Tools bolt to this part, the last turning piece of a welding robot. The tool face follows ISO 9409-1-40-4-M6: 50 mm spigot, 25 mm recess, four M6 on a 40 mm circle, and one 6 H7 pin hole on that circle, midway between two threads.

Behind it, with depths from the tool face:
- lip seal 50 × 58 × 4, from 7 to 11;
- crossed roller bearing 30 × 55 × 10, from 15.6 to 25.6, its inner ring clamped by an M30 × 1 ring nut 4.5 thick;
- gearbox cup seated at 30.6: bore 10, pilot 3 long, six M5 screws on a 19 mm circle;
- a 4 × 8 × 3 ball bearing for the gearbox's shaft, in a bore through that pilot and just behind it, its inner end 6 mm from the pilot's end face.

Peak torque is 33 N m, and the peak tilting moment 43 N m. Spatter in front, grease behind. Tools are changed often. 300 a year.

One piece carries tool, seal, bearing and gearbox, because each joint between them would add runout at the tool. It is turned from C45 bar, which gives good threads for repeated tool changes and a surface that can be hardened for the seal.

The 50 mm head is 14 mm thick. The M6 holes are 9 mm deep in full thread and about 13 mm to their tips, so they stay closed toward the grease. The head's outside is both spigot and seal track; it is hardened and ground together with the recess.

A 37 mm neck meets the bearing's inner ring and misses the outer. The 30 mm journal is a light press fit, and its end is threaded M30 × 1 for the nut. The journal takes the 43 N m; with the six screw holes taken off, it sees about 19 MPa.

Six M5 screws at 9 kN hold the cup to 77 N m by friction, over twice the peak. Zinc plating keeps the tool face from rusting. It doesn't keep spatter off, so a welding tool needs a guard over the seal. The seal track and all fits, the pin hole among them, are masked, since zinc would wear off under the lip and spoil the fits. That leaves spigot, recess and pin hole bare, so they get a film of oil at each tool change.

CAD program (build123d, mm):

```python
"""Tool flange. z runs along its axis toward the tool; the tool face is at z = 95, so a depth from that face is 95 - z."""

import math
from typing import NamedTuple
from build123d import *

FLANGE_OUT = 95
PITCH = {2.5: 0.45, 3: 0.5, 4: 0.7, 5: 0.8, 6: 1, 8: 1.25, 10: 1.5, 12: 1.75}
FINE = 0.01  # play of the gearbox cup on its pilot, taken off the pilot; also taken off the small bearing's seat, as its grip
TIGHT = 0.02  # half of it is added to the journal's diameter, for the press fit in the bearing's inner ring
CUP_DEEP = 21.4
CUP_BORE = 10
CUP_PILOT = 3
CUP_CIRCLE = 19
CUP_SCREWS = 6
CUP_SCREW = 5
CAP_END = 20
TAIL_BEARING = (4, 8, 3)
TWIST_BEARING = (30, 55, 10)
MITRE_MOUNT = 23
TWIST_SEAT = MITRE_MOUNT + CAP_END
TWIST_CUP_Z = TWIST_SEAT + CUP_DEEP
TWIST_BEARING_Z = TWIST_CUP_Z + 5
FLANGE, FLANGE_FROM, FLANGE_RECESS, FLANGE_CIRCLE, FLANGE_DOWEL, FLANGE_DOWEL_ANGLE = 50, 81, (25, 5), 40, 6, 135  # ISO 9409-1-40-4-M6
TOOL_DOWEL = 12  # length of the tool's pin; half of it is pressed into the tool, and comes away with it from the flange's 6 H7 hole


def point(way, level, pair):
    """The point at that level on the axis of way; pair gives the other two coordinates."""
    xyz = list(pair)
    xyz.insert("XYZ".index(way[-1]), level)
    return Vector(*xyz)


def direction(way):
    return point(way, -1 if way[0] == "-" else 1, (0, 0))


def at(way, level, pair=(0, 0), spin=0):
    """A place whose z points that way."""
    return Plane(point(way, level, pair), x_dir=(0, 1, 0) if way[-1] == "X" else (1, 0, 0), z_dir=direction(way)).location * Rot(0, 0, spin)


def polar(radius, angle, centre=(0, 0)):
    return centre[0] + radius * math.cos(math.radians(angle)), centre[1] + radius * math.sin(math.radians(angle))


def circle_of(diameter, count, start=0, centre=(0, 0)):
    return [polar(diameter / 2, start + 360 * k / count, centre) for k in range(count)]


def outline(*points, radius=0):
    """A polygon; a third number on a point rounds that corner."""
    with BuildSketch() as sketch:
        turn = sum(a[0] * b[1] - a[1] * b[0] for a, b in zip(points, points[1:] + points[:1]))
        Polygon(*[p[:2] for p in points[::1 if turn > 0 else -1]], align=None)
        for p in points:
            if r := p[2] if len(p) > 2 else radius:
                fillet(sketch.vertices().sort_by_distance((*p[:2], 0))[0], r)
    return sketch.face()


def laid(axis, level, face):
    return {"X": Plane.YZ.offset(level), "Y": Plane.XZ.offset(-level), "Z": Plane.XY.offset(level)}[axis].location * face


def chamfered(profile):
    """A closed profile of (diameter, z) as (radius, z); a third number on a point chamfers that corner."""
    flat, out = [Vector(p[0] / 2, p[1]) for p in profile], []
    for k, p in enumerate(profile):
        out += [flat[k] + (flat[j % len(flat)] - flat[k]).normalized() * p[2] for j in (k - 1, k + 1)] if len(p) > 2 else [flat[k]]
    return [(v.X, v.Y) for v in out]


def turn(profile, place=Location(), mode=Mode.ADD):
    """Revolves a closed profile of (diameter, z) about the z of place."""
    add(place * Solid.revolve(laid("Y", 0, outline(*chamfered(profile))), 360, Axis.Z), mode=mode)


class Holes(NamedTuple):
    """A pattern of holes in a face that looks that way."""
    name: str
    way: str
    level: float
    spots: list
    d: float
    depth: float
    kind: str = "drill"
    through: bool = False
    sunk: tuple = ()  # diameter and depth of a counterbore
    pitch: float = 0

    def places(self, lift=0):
        return [at(self.way, self.level, p) * Pos(0, 0, lift - (self.sunk[1] if self.sunk else 0)) for p in self.spots]


class Seat(NamedTuple):
    """A bore in a face that looks that way; a fit is H7."""
    name: str
    way: str
    level: float
    centre: tuple
    d: float
    depth: float
    fit: bool = True
    lead: float = 0.5


def tapped(name, way, level, spots, m, depth, through=False, pitch=0):
    return Holes(name, way, level, spots, m, depth, "tap", through, (), pitch or PITCH[m])


def reamed(name, way, level, spots, d, depth, through=False):
    return Holes(name, way, level, spots, d, depth, "ream", through)


def run_out(holes):
    """How much deeper than its thread or reamed length a blind hole is drilled."""
    return {"tap": 3 * holes.pitch, "ream": 1.5}.get(holes.kind, 0)


def drill(*patterns):
    for h in patterns:
        with Locations(*[at(h.way, h.level, p) for p in h.spots]):
            top = (Align.CENTER, Align.CENTER, Align.MAX)
            core, deep = h.d - (h.pitch or 0.2 * (h.kind == "ream")), h.depth + run_out(h)
            tip = [(h.d, -h.depth), (0, -h.depth)] if h.through else [(h.d, -h.depth)] * (core < h.d) + [(core, -h.depth)] * (core < h.d) + [(core, -deep), (0, -deep - 0.18 * core)]
            mouth = [(h.sunk[0], 0), (h.sunk[0], -h.sunk[1]), (h.d, -h.sunk[1])] if h.sunk else [(h.d, 0)]
            turn([(0, 0), *mouth, *tip], mode=Mode.SUBTRACT)


def bore(*seats):
    for s in seats:
        mouth = [(s.d + 2 * s.lead, 0), (s.d, -s.lead)] if s.lead else [(s.d, 0)]
        turn([(0, 0), *mouth, (s.d, -s.depth), (0, -s.depth)], at(s.way, s.level, s.centre), Mode.SUBTRACT)


CUP_SPOTS = circle_of(CUP_CIRCLE, CUP_SCREWS)


def tail_seats(way, level):
    """The small ball bearing's seat, bored through the gearbox cup's pilot, whose end is at that level; the bearing sits at the bottom."""
    deep = CUP_PILOT + TAIL_BEARING[2]
    return [Seat("tail bearing seat", way, level, (0, 0), TAIL_BEARING[1] - FINE, deep, True, 0.3), Seat("tail relief", way, level + (deep if way[0] == "-" else -deep), (0, 0), TAIL_BEARING[1] - 1.5, 0.5, False, 0)]


TWIST_BEARING_END = TWIST_BEARING_Z + TWIST_BEARING[2]
FLANGE_NECK, TWIST_JOURNAL, THREAD_END = 37, TWIST_BEARING[0] + TIGHT / 2, TWIST_BEARING_Z + 1
FLANGE_PROFILE = [(0, TWIST_CUP_Z - CUP_PILOT), (CUP_BORE - FINE, TWIST_CUP_Z - CUP_PILOT, 0.3), (CUP_BORE - FINE, TWIST_CUP_Z), (TWIST_BEARING[0], TWIST_CUP_Z, 0.6), (TWIST_BEARING[0], THREAD_END), (TWIST_JOURNAL, THREAD_END + 1),
                  (TWIST_JOURNAL, TWIST_BEARING_END), (FLANGE_NECK, TWIST_BEARING_END), (FLANGE_NECK, FLANGE_FROM), (FLANGE, FLANGE_FROM, 0.8), (FLANGE, FLANGE_OUT, 0.8), (FLANGE_RECESS[0], FLANGE_OUT, 0.5),
                  (FLANGE_RECESS[0], FLANGE_OUT - FLANGE_RECESS[1]), (0, FLANGE_OUT - FLANGE_RECESS[1])]
TWIST_TAIL = tail_seats("-Z", TWIST_CUP_Z - CUP_PILOT)
TOOL_SPOTS, DOWEL_SPOT = circle_of(FLANGE_CIRCLE, 4), polar(FLANGE_CIRCLE / 2, FLANGE_DOWEL_ANGLE)
FLANGE_HOLES = [tapped("tool screws", "+Z", FLANGE_OUT, TOOL_SPOTS, 6, 9), reamed("tool dowel", "+Z", FLANGE_OUT, [DOWEL_SPOT], FLANGE_DOWEL, TOOL_DOWEL / 2 + 1), tapped("flexspline screws", "-Z", TWIST_CUP_Z, CUP_SPOTS, CUP_SCREW, 12)]

with BuildPart() as flange:
    turn(FLANGE_PROFILE)
    bore(*TWIST_TAIL)
    drill(*FLANGE_HOLES)

result = flange.part
```
